- Carries printed identification on the underside of a bench-mounted laser head.
- Sits on the flat floor of a pocket in the cast aluminium base, 4.5 mm above the underside.
- Take the pocket floor's centre as datum. The flat area is 17 mm wide and 76 mm long; beyond it the floor curves up into the walls.
- The print needs a field of 14 x 34 mm.
- No mechanical load. The surface may reach 60 °C in use, and -40 to 75 °C in storage. It is wiped with a damp cloth when the head is off its mount.
- It must stay on for the life of the head, with no corner that lifts under the cloth.
- 2,000 a year.

A 14 x 34 mm print field with a 1 mm border gives a 16 x 36 mm label. In the 17 mm flat that leaves 0.5 mm on each side, so the film does not climb the curved edge of the floor, where it would start to peel.

PET film stands the 60 °C surface, storage at -40 to 75 °C and damp wiping. At 0.1 mm thick it lies far inside the 4.5 mm pocket, so nothing rubs on it when the head is set down. Permanent acrylic adhesive, which stands the same temperatures, holds it, since there is no load.

The outline is cut with a steel-rule die. The corners have a 1 mm radius, which suits the bent rule and gives the cloth no sharp point to catch.

The part in OpenSCAD (millimetres):

```openscad
// Base label.

$fn = 96;

label_t = 0.1;
label_r = 1;
base_label_size = [16, 36];

module plate(size, thickness, r) {
    linear_extrude(thickness)
        offset(r = r)
            square([size.x - 2 * r, size.y - 2 * r], center = true);
}

plate(base_label_size, label_t, label_r);
```
